- Design the rod between a gear lever and its ball knob, on the front of a surface grinder.
- Distances are from the lever's pivot. The lever's end face is 70 mm out, with a reamed 10 mm hole, 20 mm deep, along the rod's axis.
- The knob is a 40 mm ball with an M12 thread. Its centre stands 166 mm out, and its threaded hole ends there.
- The operator pushes the knob sideways with an estimated 40 N.
- The rod must not work loose from the lever.
- Coolant mist and oily hands reach it.
- Quantity: 60 a year.

The rod is 12 mm bright bar, the size of the knob's thread, so its shank needs no turning. It ends 165 mm from the pivot, 1 mm short of the bottom of the knob's hole, so the knob can screw fully on.

At the lever it steps down to a ground spigot, 10.04 mm across, pressed into the 10 mm hole. The spigot is 16 mm long in a hole 20 mm deep. The shoulder therefore seats on the lever's end before the spigot reaches the bottom, and that sets the reach.

The spigot is the weakest place: 40 N x 96 mm = 3.8 N m, which on 10 mm gives about 39 MPa. C45 carries that easily. Both ends have 1 mm chamfers, which lead the spigot into its hole and the thread into the knob.

The model, in build123d:

```python
"""Lever rod."""

from build123d import *

PRESS = 0.02
LEAD_IN = 0.5
LEVER_HUB = 70
SHIFT_LEVER = 165
CUT = Mode.SUBTRACT


def outline(points):
    """A face through (u, v) or (u, v, corner radius)."""
    with BuildSketch() as sketch:
        with BuildLine():
            Polyline(*[p[:2] for p in points], close=True)
        make_face()
        for u, v, r in (p for p in points if len(p) == 3 and p[2]):
            fillet(sketch.vertices().sort_by_distance((u, v, 0))[0], r)
    return sketch.sketch


def turned(profile, mode=Mode.ADD):
    """Revolves (r, z) about z."""
    revolve(Plane.XZ * outline(profile), Axis.Z, mode=mode)


def led_bore(d, z0, z1, ends=(1, 1)):
    """A bore about z, with a lead-in at the ends that are open."""
    r, (low, high) = d / 2, (LEAD_IN * end for end in ends)
    turned(list(dict.fromkeys([(0, z0), (r + low, z0), (r, z0 + low), (r, z1 - high), (r + high, z1), (0, z1)])), CUT)


def stepped(start, *steps, hole=0, edge=LEAD_IN, ends=(1, 1)):
    """A shaft along z from start; each step is (diameter, the z where it ends). Its free ends are chamfered."""
    points, z = [], start
    for d, end in steps:
        points, z = points + [(d / 2, z), (d / 2, end)], end
    (r0, _), (r1, _), (low, high) = points[0], points[-1], (edge * end for end in ends)
    turned(list(dict.fromkeys([(0, start), (r0 - low, start), (r0, start + low), *points[1:-1], (r1, z - high), (r1 - high, z), (0, z)])))
    if hole:
        led_bore(hole, start, z)


with BuildPart() as rod:  # pressed into the lever, M12 into the knob
    stepped(LEVER_HUB - 16, (10 + 2 * PRESS, LEVER_HUB), (12, SHIFT_LEVER), edge=1)

result = rod.part
```
